A slurry pump in a blast cabinet sucks through a strainer drum, 130 mm outside, 126 mm inside and 50 mm long. The drum's wall is perforated with 8 mm holes, 3,600 mm² in all. Its far end is still open; close it with a part that strains as well.

Solids over 4 mm must not get through, because in the blast guns behind the pump the slurry passes a gap of 4.5 mm round the air jet. The flow is 130 L/min through wall and end together, and I'd like it below 0.5 m/s in the openings so that rags aren't pulled in hard. When clogged, the end may see 0.2 bar.

It lives in water with glass bead at 40 °C and is never taken off the drum. Build rate: 40 a year.

A flat perforated disc does this. It is stainless 304, 2 mm thick and 130 mm across, laser-cut and welded to the drum's rim.

The holes are 4 mm, as the limit asks. Holes of 8 mm, like those in the drum's wall, would let through solids that jam in the guns' 4.5 mm gap. There are 127: one in the middle, then 6, 12, 18, 24, 30 and 36 on circles of 17, 34, 51, 68, 85 and 102 mm. That keeps them about 8.5 mm apart everywhere. The last circle leaves 10 mm of solid metal inside the drum's wall, so the weld doesn't run into a hole.

The disc adds 1,600 mm² to the drum's 3,600. Then 130 L/min passes at 0.42 m/s.

Clogged, a disc held at its edge sees 0.75 x 0.02 x 65² / 2² = 16 MPa. With just over half the metal left between holes that is about 30 MPa, so 2 mm is enough.

The drum's wall needs 4 mm holes too, and I'm asking its designer for 288 of them, which keep its 3,600 mm². Until it has them, solids that the disc stops can still pass through the wall and jam the guns.

The part in FreeCAD (millimetres):

```python
"""Strainer end."""

import math
import FreeCAD as App
import Part
from FreeCAD import Vector

THIN = 2
STRAINER_D = 130
STRAINER_HOLE = 4
STRAINER_RINGS = ((17, 6), (34, 12), (51, 18), (68, 24), (85, 30), (102, 36))


def polar(r, angle):
    a = math.radians(angle)
    return Vector(r * math.cos(a), r * math.sin(a), 0)


def bolt_circle(d, count, start=0):
    return [polar(d / 2, start + 360 * k / count) for k in range(count)]


holes = [Vector(0, 0, 0)]
holes += [p for circle in STRAINER_RINGS for p in bolt_circle(*circle)]

plate = Part.makeCylinder(STRAINER_D / 2, THIN)
drills = [Part.makeCylinder(STRAINER_HOLE / 2, THIN + 2, p - Vector(0, 0, 1)) for p in holes]

result = plate.cut(drills)
Part.show(result)
```
